A hollow shaft in a robot's wrist drives an equal bevel gear (26 teeth, module 2.5, 8 mm face, 60° pitch cone) with 55 N m peak. From the cones' apex, its ball bearings lie at 35 to 42 mm (50 × 65 × 7) and 116 to 122 mm (40 × 50 × 6), in a surrounding shaft bored to 47 mm between them; a drive tube with a 40 mm bore starts at 127 mm and turns the hollow shaft through two opposite 5 × 5 × 16 mm keys centred at 137 mm. Inside, a still bronze tube with a 31.88 mm journal, which carries a rotary seal at 27 mm, reaches from 17 to 31 mm, and a still 30 mm hose liner comes from behind to 34 mm and must be sealed against grease; 100 are made a year.

Gear and shaft are one piece of 16MnCr5, turned, with milled teeth, then case-hardened and ground. The teeth carry 55 / 0.029 = 1,900 N, about 260 MPa at the root, which needs a hardened steel.

The 32 mm bore runs right through. Its front end is the hard running surface for the bronze journal, with 0.12 mm of play, and for its seal, which enters over a lead-in 0.7 mm deep and 2 mm long. A groove at 38 to 41.2 mm holds a rotary seal on the liner.

The front bearing's shoulder lies at 34.5 mm, which leaves 0.5 mm for a shim that sets the mesh. Between the bearings the shaft is 43 mm, 2 mm clear all round. A groove behind the rear bearing takes a snap ring.

The tail is a 39.75 mm spigot with two key seats 2.4 mm deep. Only 1.5 mm of wall remains under them; the torque gives about 20 MPa there.

The part in CadQuery (millimetres):

```python
"""Tool driver."""

import math
import cadquery as cq

WRIST_BEND = 60
PRESS = 0.01
B6708 = (40, 50, 6)
B6810 = (50, 65, 7)
DRIVE_TUBES = (80, 64, 46)
DRIVE_TUBE_WALL = 3
SPIGOT_LONG = 20
SPIGOT_PLAY = 0.25
DRIVE_KEY, KEY_SEAT, KEY_SEAT_WIDE, KEY_ANGLES = (5, 16), 2.4, 4.96, (0, 180)  # DIN 6885 A 5 x 5 x 16 in P9 seats, two at each end of a tube
SPIGOT_STARTS = (80, 102, 127)  # where the spigots of three nested shafts begin, behind the cones' apex; the last is this shaft's
BEVEL_MODULE = 2.5
INNER_TEETH = 26
BEVEL_WIDE = 8
BEVEL_PLAY, SHIM = 0.01, 0.5  # each mesh is set to 0.02 of backlash by a shim that is picked in steps of 0.02
HOLLOW = 32
INNER_SEAT_Z = 35
SEAL_LEAD = (0.7, 2)


def flank_angle(module, teeth, radius, thinner):
    """Half the angle that an involute tooth of 20 degrees fills at a radius."""
    involute = lambda a: math.tan(a) - a
    base = module * teeth / 2 * math.cos(math.radians(20))
    return (math.pi * module / 2 - thinner) / (module * teeth) + involute(math.radians(20)) - involute(math.acos(min(base / radius, 1)))


SPIGOT_RADIUS = DRIVE_TUBES[2] / 2 - DRIVE_TUBE_WALL - SPIGOT_PLAY / 2
SPIGOT_END = SPIGOT_STARTS[2] + SPIGOT_LONG
INNER_FLOOR = INNER_SEAT_Z + B6810[2]
SNAP, SNAP_WIDE = 1.5, 1.6  # snap rings, and their grooves
TAIL_JOURNAL = (B6708[0] - 0.01) / 2
TAIL_END = SPIGOT_STARTS[1] + SPIGOT_LONG  # the rear bearing lies in the tail of the surrounding shaft, which ends here
TAIL_FLOOR = TAIL_END - B6708[2]
TAIL_SHANK = 43
TAIL_GROOVE = (B6708[0] / 2 - 0.75, TAIL_END + SHIM + SNAP - SNAP_WIDE, TAIL_END + SHIM + SNAP)
LINER_SEAL_GROOVE = (37.5 / 2, 38, 41.2)
CONE = math.radians(90 - WRIST_BEND / 2)
ADDENDUM, DEDENDUM = BEVEL_MODULE * 0.9, BEVEL_MODULE * 1.2
REACH = BEVEL_MODULE * INNER_TEETH / 2 / math.sin(CONE)  # from the apex to the heel, along the pitch cone


def cone_point(height, toe=False):
    """Radius and z of a point that stands a height over the pitch cone, at the heel or at the toe."""
    share = 1 - BEVEL_WIDE / REACH if toe else 1
    return (share * (REACH * math.sin(CONE) + height * math.cos(CONE)), share * (REACH * math.cos(CONE) - height * math.sin(CONE)))


def gap_flank(teeth, height):
    """A point of a tooth gap's flank at the heel: half the gap's width, and its height over the pitch cone."""
    virtual = teeth / math.cos(CONE)
    pitch = BEVEL_MODULE * virtual / 2
    angle = math.pi / virtual - flank_angle(BEVEL_MODULE, virtual, pitch + height, BEVEL_PLAY)
    return ((pitch + height) * math.sin(angle), (pitch + height) * math.cos(angle) - pitch)


def gap_section(share):
    """The outline of a tooth gap, square to the pitch cone, at a share of the way from the apex to the heel."""
    root, middle, top = [
        (share * half, share * rise)
        for half, rise in (gap_flank(INNER_TEETH, h) for h in (-DEDENDUM, 0, ADDENDUM + 0.4))
    ]
    along = (math.sin(CONE), 0, math.cos(CONE))
    origin = tuple(share * REACH * a for a in along)
    return (
        cq.Workplane(cq.Plane(origin=origin, xDir=(0, -1, 0), normal=along))
        .moveTo(-root[0], root[1])
        .threePointArc((-middle[0], middle[1]), (-top[0], top[1]))
        .lineTo(*top)
        .threePointArc(middle, root)
        .close()
        .val()
    )


# the toothed end, the shoulder and journal behind it, the shank, and the spigot
dish, tip = cone_point(-DEDENDUM - 0.6, toe=True), cone_point(ADDENDUM)
back = 30
collar = B6810[0] / 2 + 2.5
journal = (B6810[0] + PRESS) / 2
TOOL_DRIVER_PROFILE = [
    (HOLLOW / 2, dish[1] + SEAL_LEAD[1]),
    (HOLLOW / 2 + SEAL_LEAD[0], dish[1]),
    dish,
    cone_point(ADDENDUM, toe=True),
    tip,
    (back, tip[1] + (tip[0] - back) * math.tan(CONE)),
    (back, 27),
    (collar, 27),
    (collar, INNER_SEAT_Z - SHIM),
    (journal, INNER_SEAT_Z - SHIM),
    (journal, INNER_FLOOR),
    (B6810[0] / 2 - 0.25, INNER_FLOOR + 1),
    (TAIL_SHANK / 2, INNER_FLOOR + 1),
    (TAIL_SHANK / 2, TAIL_FLOOR - 1),
    (TAIL_JOURNAL, TAIL_FLOOR - 1),
    (TAIL_JOURNAL, SPIGOT_STARTS[2] - 1),
    (SPIGOT_RADIUS, SPIGOT_STARTS[2]),
    (SPIGOT_RADIUS, SPIGOT_END - 1),
    (SPIGOT_RADIUS - 1, SPIGOT_END),
    (HOLLOW / 2 + 1.5, SPIGOT_END),
    (HOLLOW / 2, SPIGOT_END - 2),
]
gear = cq.Workplane("XZ").polyline(TOOL_DRIVER_PROFILE).close().revolve(360, (0, 0, 0), (0, 1, 0))

tooth_gap = cq.Solid.makeLoft([gap_section(0.74), gap_section(1.13)], True)
gaps = [tooth_gap.rotate(cq.Vector(0, 0, 0), cq.Vector(0, 0, 1), 360 / INNER_TEETH * k) for k in range(INNER_TEETH)]
gear = gear.cut(cq.Workplane("XY").newObject(gaps))

radius, low, high = TAIL_GROOVE
gear = gear.cut(cq.Workplane("XY", origin=(0, 0, low)).circle((B6708[0] + 1) / 2).circle(radius).extrude(high - low))

radius, low, high = LINER_SEAL_GROOVE
gear = gear.cut(cq.Workplane("XY", origin=(0, 0, low)).circle(radius).extrude(high - low))

key_seat = (
    cq.Workplane("YZ", origin=(SPIGOT_RADIUS - KEY_SEAT, 0, SPIGOT_STARTS[2] + SPIGOT_LONG / 2))
    .slot2D(DRIVE_KEY[1] - DRIVE_KEY[0] + KEY_SEAT_WIDE, KEY_SEAT_WIDE, 90)
    .extrude(DRIVE_KEY[0])
)
for angle in KEY_ANGLES:
    gear = gear.cut(key_seat.rotate((0, 0, 0), (0, 0, 1), angle))

result = gear
```
